This is the upper half of the fuselage of a 2.7 kg hand-launched drone, 200 a year; x runs from the centreline, y aft from the wing root's leading edge, z up from the flat joint with the lower half, whose four pegs (5 mm, 3 high) stand at x ±64, y -45 and x ±54, y 220. Two 9 mm spar sleeves cross in the joint at y 45 and 157 to booms at x ±128, a nose bulkhead meets it at y -291, and the motor mount needs a gap 56 mm wide from y 226 aft. The deck at z 26 carries, flush, a hatch frame 86 x 177 x 2 mm from y 39; ahead of it a 50 mm battery and a 77 mm payload are lifted out. On each side, from x 67 and y 92, a frame 61 x 94 x 2 mm lies flush at z 16 to 13, and wing locks and plugs enter at y 105 to 141. A 3 mm static pressure tube crosses in the joint at y -268, the elevator's lead passes through the flank on the +x side at y 168 to 180 and runs aft along the joint between flank and boom, and the motor's three phase wires run aft on the centreline into the gap.

The half must be light, yet hold two spar sleeves and a deck full of openings. I mould it in bead foam, cored from the joint face to walls of about 5 mm, so that one two-part mould forms outside and inside.

- The cells have 1° of draft, and the end faces on which the mould shuts have 3°.
- The sleeves lie in half-round grooves of 9.1 mm, which leave room for glue.
- The main opening widens from 58 to 84 mm to follow battery and payload. Slits beside its front part take two 2 mm rods, which stiffen the deck where it is cut.
- Frame recesses are 2 mm deep, so the frames finish flush. About 3 mm of foam stays under their edges as a glue ledge.
- Windows in the flanks let the wing's locks and plugs through, and tunnels carry the leads inward.
- Shallow troughs run aft on both sides of the motor gap.

The part in CadQuery (millimetres):

```python
"""Fuselage top. Here z runs up from the belly skid, so the joint face lies at z = 44 and the deck at z = 70."""

import math
import cadquery as cq


def tan(degrees):
    return math.tan(math.radians(degrees))


def both(half):
    """A closed outline, symmetric about x = 0, from its +x half."""
    return [*half, *((-x, y) for x, y in half[::-1] if x)]


SIDES = (1, -1)
SPAN = 1000
CHORD_Z = 44  # chord plane, where the foam halves meet
BODY_HALF = 128
DRAFT, SHUT_DRAFT = 2, 3  # of the foam's pockets, and of its end faces, on which the mould shuts
DECK_Z, BODY_WALL = 70, 5
NOSE_Y, TAIL_Y, ROOT_TAIL_Y = -291, 277, 287
BELLY_HALF = 30
BODY_ROWS = [
    (-295, 45, 39, 71, 13, 12, 8, 0), (-230, 51, 41, 71, 6, 12, 8, 0), (-180, 57, 42, 71, 1, 12, 7, 0.05),
    (-140, 63, 43, 71, 0, 12, 6, 0.15), (-105, 69, 44, 71, 0, 12, 6, 0.25), (-72, 76, 44, 71, 0, 12, 5, 0.4),
    (-43, 85, 45, 71, 0, 12, 4, 0.55), (-22, 95, 45, 71, 0, 12, 4, 0.7), (-8, 111, 45, 71, 0, 12, 3, 0.85),
    (0, 128, 45, 71, 0, 12, 3, 0.95), (9, 138, 45, 71, 0, 13, 5, 1), (30, 140, 45, 71, 0, 15, 11, 1),
    (60, 140, 45, 71, 0, 16, 14, 1), (100, 140, 45, 71, 2, 16, 16, 1), (175, 140, 44, 71, 13, 13, 13, 1),
    (215, 140, 43, 71, 19, 10, 10, 1), (250, 140, 40, 68, 25, 7, 7, 1), (292, 140, 37, 63, 31, 4, 3, 1)]
NOSE_TOP = [(0, 1), (0.35, 1), (0.55, 0.85), (0.7, 0.65), (0.85, 0.45), (0.97, 0.25)]
WING_TOP = [(0, 1), (0.06, 1), (0.13, 0.35), (0.23, 0), (0.55, 0), (0.97, 0)]
NOSE_BOTTOM = [(0, 1), (0.35, 1), (0.65, 0.87), (0.82, 0.65), (0.92, 0.42), (0.98, 0.2)]
WING_BOTTOM = [(0, 1), (0.11, 1), (0.19, 0.5), (0.3, 0), (0.55, 0), (0.97, 0)]
NOTCH_HALF, NOTCH_Y = 28, 226
TROUGH_X, TROUGH_Y, TROUGH_Z = (60, 96), 222, 46.5  # shallow scoops beside the motor
BAY_HALF, BAY_END_Y = 57, 212
SIDE_CELL_X = (63, 122)
SIDE_CELLS_Y, FILLET_CELL = [(53, 182), (189, 240)], [(63, -32), (78, -14), (100, 6), (122, 16), (122, 37), (63, 37)]
OPENING, REAR_OPENING_HALF = [(29, -211), (29, -96), (42.2, -6), (42.2, 39.5)], 39  # under the main and the rear hatch
ROOT_WINDOWS = [(1, 105, 141, 9.5), (-1, 105, 141, 9.5), (1, 168, 180, 7)]  # side, from y, to y, height: wing locks and sockets, elevator lead
TUNNEL_Y, REAR_TUNNEL_Y, TUNNEL_H = 110, 174, 6  # from the side bays to the main bay
TUNNELS = [(1, TUNNEL_Y, 16), (-1, TUNNEL_Y, 16), (1, REAR_TUNNEL_Y, 12)]  # side, y, and a width that lets a plug through
TAIL_REBATE = (2.5, 1.3)  # along the left root, for the elevator lead: depth and half height
PHASE_WAY = (22, 15)  # for the phase wires
BODY_PEGS = [(64, -45), (54, 220)]
PEG_D, PEG_H = 5, 3
NOSE_RODS, NOSE_ROD_L = (36.5, -280, 66), 216  # front ends of the upper pair
SLEEVE_D = 9
SPARS = {"Main": (45, 300), "Rear": (157, 225)}  # y, half length
ROD_D = 2
FRAME_T = 2
COVER_Y = (-285, -211)
DIMPLE_Y = -228
DIMPLE_D = 4.5
INLET = [(2, -259), (3.2, -249), (5.4, -238), (11, -225), (7, -221)]
TAB_X, TAB_SIZE = 19, (10, 6, 1.2)  # tongues under the front cover
FRAME_HALF = 43
FRAME_Y = (39, 216)
BOSS_D = 8
SIDE_PLANE = cq.Plane(origin=(95, 92, 60), xDir=(1, 0, 0), normal=(0, tan(2), 1))  # seat of the left side hatch, from its front edge
SIDE_HALF = 28.5
SIDE_L = 93.5
SIDE_STRIP = 11
SIDE_KNOB_Y = 86
SIDE_OPENING, LEDGE_T = (23.5, 14, 81), 3.5  # half width, from y, to y; foam under the frame
HOOD_HALF = (19.5, 16.2)
STATIC_D = 3
STATIC_Y = -268


def prism(points, z0, z1, radius=0, draft=0):
    """An outline drawn out from z0 to z1, with round corners, narrowing by the draft."""
    outline = [cq.Vector(x, y, z0) for x, y in counterclockwise(points)]
    face = cq.Face.makeFromWires(cq.Wire.makePolygon(outline, close=True))
    if radius:
        face = face.fillet2D(radius, face.Vertices())
    run = cq.Vector(0, 0, z1 - z0)
    if draft < 0:
        start = face.outerWire()
        end = start.offset2D(run.Length * tan(-draft), "intersection")[0].translate(run)
        return cq.Solid.makeLoft([start, end], True)
    return cq.Solid.extrudeLinear(face, run, draft)


def counterclockwise(points):
    area = sum(a[0] * b[1] - b[0] * a[1] for a, b in zip(points, [*points[1:], points[0]]))
    return list(points) if area > 0 else list(points)[::-1]


def corners(x0, x1, y0, y1):
    return [(x0, y0), (x1, y0), (x1, y1), (x0, y1)]


def block(x0, x1, y0, y1, z0, z1):
    return cq.Solid.makeBox(abs(x1 - x0), abs(y1 - y0), abs(z1 - z0), cq.Vector(min(x0, x1), min(y0, y1), min(z0, z1)))


def rod(start, end, d):
    run = cq.Vector(*end) - cq.Vector(*start)
    return cq.Solid.makeCylinder(d / 2, run.Length, cq.Vector(*start), run)


def slit(start, length, d):
    """A round-bottomed slit for a rod that runs back from start, open downward."""
    x, y, z = start
    return cq.Workplane("XZ", origin=(0, y, 0)).center(x, z - 2 * d).slot2D(5 * d, d, 90).extrude(-length).val()


def cell(points, radius=3):
    """A drafted core that rises from the joint face into the upper half."""
    return prism(points, CHORD_Z - 1, CHORD_Z + 43, radius, DRAFT / 2)


def peg(x, y, play=0):
    return cq.Solid.makeCone(PEG_D / 2 + play, PEG_D / 2 - 0.5 + play, PEG_H + 1 + 3 * play, cq.Vector(x, y, CHORD_Z - 1))


def smooth_rows(rows, count):
    """Rows at even steps along the outline, on curves through the given rows that never overshoot them."""
    steps = [math.hypot(b[0] - a[0], 1.5 * (b[1] - a[1])) for a, b in zip(rows, rows[1:])]
    rates = [[(v - u) / h for u, v in zip(a, b)] for a, b, h in zip(rows, rows[1:], steps)]
    slopes = [rates[0], *([2 * p * q / (p + q) if p * q > 0 else 0 for p, q in zip(a, b)] for a, b in zip(rates, rates[1:])), rates[-1]]
    out = []
    for i in range(count):
        s, k = i * sum(steps) / (count - 1), 0
        while k < len(steps) - 1 and s > steps[k]:
            s, k = s - steps[k], k + 1
        t, h = s / steps[k], steps[k]
        out.append([(1 + 2 * t) * (1 - t) ** 2 * a + t * (1 - t) ** 2 * h * p + t * t * (3 - 2 * t) * b + t * t * (t - 1) * h * q
                    for a, b, p, q in zip(rows[k], rows[k + 1], slopes[k], slopes[k + 1])])
    return out


def spline(points):
    """A cubic spline that the points steer."""
    spans = len(points) - 3
    knots = [0.0] * 3 + [k / spans for k in range(spans + 1)] + [1.0] * 3
    through = [points[0]]
    for k in range(1, spans):
        u, (p, q, r) = knots[k + 3], points[k:k + 3]
        a = p + (q - p) * ((u - knots[k + 1]) / (knots[k + 4] - knots[k + 1]))
        b = q + (r - q) * ((u - knots[k + 2]) / (knots[k + 5] - knots[k + 2]))
        through.append(a + (b - a) * ((u - knots[k + 2]) / (knots[k + 4] - knots[k + 2])))
    through.append(points[-1])
    tangents = [(points[1] - points[0]) * (3 * spans), (points[-1] - points[-2]) * (3 * spans)]
    return cq.Edge.makeSpline(through, tangents=tangents, parameters=knots[3:-3], scale=False)


def body_section(row, wall):
    """The fuselage across one row: flat deck, shoulder, wing blend, bilge and flat belly; with a wall, the room inside."""
    y, half, deck, top, belly, mid, root, blend = row
    flanks = []
    for up, flat, height, nose, wing in ((1, deck, top - CHORD_Z, NOSE_TOP, WING_TOP), (-1, BELLY_HALF, CHORD_Z - belly, NOSE_BOTTOM, WING_BOTTOM)):
        levels = [h if up > 0 else 0.7 * h + 0.9 for h in (mid, mid, mid, mid, mid, root)]
        points = []
        for (nose_x, nose_z), (wing_x, wing_z), level in zip(nose, wing, levels):
            x = flat + (half - flat) * (nose_x + blend * (wing_x - nose_x))
            z = (1 - blend) * nose_z * height + blend * (level + wing_z * (height - level))
            points.append((x - 0.9 * wall, up * max(z - wall, 1.5)))
        flanks.append(points)
    edge = min(0.5 * flanks[0][-1][1], -0.5 * flanks[1][-1][1])
    flank = [*flanks[0], *((half - wall, z) for z in (edge, 0, -edge)), *flanks[1][::-1]]
    left, right = ([cq.Vector(side * x, y, CHORD_Z + z) for x, z in flank] for side in SIDES)
    return cq.Wire.assembleEdges([spline(left), cq.Edge.makeLine(left[-1], right[-1]), spline(right[::-1]), cq.Edge.makeLine(right[0], left[0])])


def body_loft(wall=0):
    return cq.Solid.makeLoft([body_section(row, wall) for row in smooth_rows(BODY_ROWS, 44)])


def body_skin():
    """The outside of the upper half: the loft, trimmed at deck, nose, roots, trailing edge and motor notch."""
    plan = both([(BODY_HALF, NOSE_Y), (BODY_HALF, ROOT_TAIL_Y), (TROUGH_X[1], TAIL_Y), (NOTCH_HALF, TAIL_Y), (NOTCH_HALF, NOTCH_Y)])
    return body_loft().intersect(prism(plan, CHORD_Z, DECK_Z, 0, SHUT_DRAFT))


def on_side(shape, side):
    """A shape built on the left side hatch's seat, put in place on either side."""
    placed = shape.moved(cq.Location(SIDE_PLANE))
    return placed if side > 0 else placed.mirror("YZ")


def side_frame_outline(play=0):
    """The side hatch's frame, whose front strip runs out to the boom."""
    x, boom = SIDE_HALF + play, BODY_HALF - SIDE_PLANE.origin.x + (1 if play else -0.2)
    return [(-x, -play), (boom, -play), (boom, SIDE_STRIP - 2 + play), (x, SIDE_STRIP - 2 + play), (x, SIDE_L + play), (-x, SIDE_L + play)]


def body_outside():
    """The upper half of the fuselage with all that is sunk into its outside."""
    sunk = [prism(corners(-FRAME_HALF - 0.2, FRAME_HALF + 0.2, FRAME_Y[0] - 0.2, FRAME_Y[1] + 0.2), DECK_Z - FRAME_T, DECK_Z + 1, 3),
            block(-HOOD_HALF[0] + 1, HOOD_HALF[0] - 1, NOSE_Y - 1, COVER_Y[0], DECK_Z - FRAME_T, DECK_Z + 1)]
    ramp = [(INLET[0][1] - 1, DECK_Z + 1), (INLET[0][1] - 1, DECK_Z - 0.5), (OPENING[0][1] + 2, DECK_Z - 2), (OPENING[0][1] + 2, DECK_Z + 1)]
    sunk += [side_prism(ramp, -INLET[3][0] - 1, INLET[3][0] + 1), rod((0, DIMPLE_Y, DECK_Z - 2.2), (0, DIMPLE_Y, DECK_Z), DIMPLE_D)]
    for side in SIDES:
        sunk.append(block(side * (TAB_X - TAB_SIZE[0] / 2 - 1), side * (TAB_X + TAB_SIZE[0] / 2 + 1), COVER_Y[1] - TAB_SIZE[1] - 1, OPENING[0][1] + 2,
                          DECK_Z - 2.6, DECK_Z + 1))
        sunk.append(on_side(prism(side_frame_outline(0.2), -FRAME_T, 8), side))
        sunk.append(trough(side))
    return body_skin().cut(*sunk)


def side_prism(points, x0, x1):
    """An outline in y and z drawn out from x0 to x1."""
    return cq.Workplane("YZ", origin=(x0, 0, 0)).polyline(counterclockwise(points)).close().extrude(x1 - x0).val()


def trough(side):
    x0, x1 = TROUGH_X
    sections = []
    for y, z in ((TROUGH_Y, TROUGH_Z + 9), (TAIL_Y + 3, TROUGH_Z + 0.5)):
        outline = counterclockwise([(side * x, z + h) for x, h in ((x0, 0), (x1 - 4, 0), (x1 + 8, 8), (x0 - 7, 8))])
        sections.append(cq.Wire.makePolygon([cq.Vector(x, y, h) for x, h in outline], close=True))
    return cq.Solid.makeLoft(sections, True)


def body_room():
    """What the core leaves free in the upper half: bays, cells, channels and hatch openings."""
    cells = [corners(-BAY_HALF, BAY_HALF, NOSE_Y - 3, BAY_END_Y)]
    cells += [corners(side * SIDE_CELL_X[0], side * SIDE_CELL_X[1], y0, y1) for side in SIDES for y0, y1 in SIDE_CELLS_Y]
    cells += [[(side * x, y) for x, y in FILLET_CELL] for side in SIDES]
    ways = [rod((-BODY_HALF - 2, y, CHORD_Z), (BODY_HALF + 2, y, CHORD_Z), SLEEVE_D + 0.1) for y, _ in SPARS.values()]
    ways.append(rod((-BAY_HALF, STATIC_Y, CHORD_Z), (BAY_HALF, STATIC_Y, CHORD_Z), STATIC_D + 0.1))
    x, y, z = NOSE_RODS
    ways += [slit((side * x, y, z), NOSE_ROD_L, ROD_D) for side in SIDES]
    pads = [block(-BODY_HALF, BODY_HALF, NOSE_Y - 8, TAIL_Y, DECK_Z - BODY_WALL, SPAN),
            *(on_side(block(-SIDE_HALF - 3, SIDE_HALF + 3, -3, SIDE_L, -FRAME_T - LEDGE_T, 8), side) for side in SIDES)]
    rear = corners(-REAR_OPENING_HALF, REAR_OPENING_HALF, OPENING[-1][1] - 10, BAY_END_Y)
    ways += [*(prism(points, DECK_Z + 1, DECK_Z - 14, 4, -DRAFT) for points in (both(OPENING), rear)),
             prism(corners(-PHASE_WAY[0] / 2, PHASE_WAY[0] / 2, BAY_END_Y - 5, NOTCH_Y + 2), CHORD_Z - 1, CHORD_Z + PHASE_WAY[1], 0, DRAFT)]
    half, y0, _ = SIDE_OPENING
    for side in SIDES:
        ways.append(on_side(prism(corners(-half - 0.5, half + 0.5, y0 - 1, SIDE_KNOB_Y + BOSS_D / 2 + 0.5), -FRAME_T + 0.5, -12, 1, -3), side))
        ways += [peg(side * x, y, 0.1) for x, y in BODY_PEGS]
    ways += [prism(corners(side * (SIDE_CELL_X[1] - 8), side * (BODY_HALF + 2), a, b), CHORD_Z - 1, CHORD_Z + height, 0, DRAFT) for side, a, b, height in ROOT_WINDOWS]
    for side, y, width in TUNNELS:
        tunnel = [(y + way * (width / 2 - inset), CHORD_Z + z) for way, inset, z in ((-1, 0, -1), (1, 0, -1), (1, 0.5, TUNNEL_H), (-1, 0.5, TUNNEL_H))]
        ways.append(side_prism(tunnel, *sorted((side * (BAY_HALF - 4), side * (SIDE_CELL_X[0] + 4)))))
    ways.append(block(BODY_HALF - TAIL_REBATE[0], BODY_HALF + 1, REAR_TUNNEL_Y - 2, ROOT_TAIL_Y + 1, CHORD_Z - TAIL_REBATE[1], CHORD_Z + TAIL_REBATE[1]))
    first, *others = [cell(points) for points in cells]
    return first.fuse(*others).cut(*pads).intersect(body_loft(BODY_WALL)).fuse(*ways).clean()


half = cq.Workplane(obj=body_outside()).cut(cq.Workplane(obj=body_room()))

result = half
```
